- Seats a spark plug in the side of a pulse-jet engine's inlet tube.
- Datum: the tube's axis; the plug stands upright on it.
- Tube: stainless 304, 32 mm outside and 26 mm inside, with an 18 mm hole in its top.
- Spark plug: M14 × 1.25 with a flat seat 19 mm across. The thread reaches 12 mm below the seat and the electrodes 3 mm further. They must stand in the mixture inside the tube.
- Gas-tight at 0.3 bar, next to the flame.
- The plug is changed often, at about 25 N m.
- One for each of 60 engines a year.

A 3 mm tube wall is too thin for a spark plug's thread, so the boss brings its own: M14 × 1.25 right through, 12 mm long. That equals the plug's reach, so no thread is left bare to fill with soot.

A 17.8 mm spigot, 4 mm long, drops into the tube's 18 mm hole and centres the boss. It reaches 1 mm past the crown of the bore, which puts the electrodes wholly in the mixture. Above it a 24 mm collar, 8 mm high, rests on the tube's crown; at its sides the weld must fill a gap of up to 5.4 mm. The collar is wider than the plug's 19 mm seat and leaves 5 mm of metal round the thread for welding and tightening.

It is turned from 304 bar, to weld to the tube without a change of metal.

The model, in CadQuery:

```python
"""Plug boss."""

import cadquery as cq

INLET_D = 32
PLUG_SEAT = 24

edge = 0.5

seat = (
    cq.Workplane("XY", origin=(0, 0, INLET_D / 2 - 4))
    .circle(17.8 / 2)
    .extrude(4)
    .faces(">Z")
    .workplane()
    .circle(24 / 2)
    .extrude(PLUG_SEAT - INLET_D / 2)
    .faces(">Z")
    .workplane()
    .hole(14)  # M14 x 1.25 to ISO 28741
)

# Square outer corners are chamfered.
seat = (
    seat.edges("%CIRCLE")
    .filter(lambda e: abs(e.Center().z - INLET_D / 2) > 0.01 or e.radius() > 10)
    .chamfer(edge)
)

result = seat
```
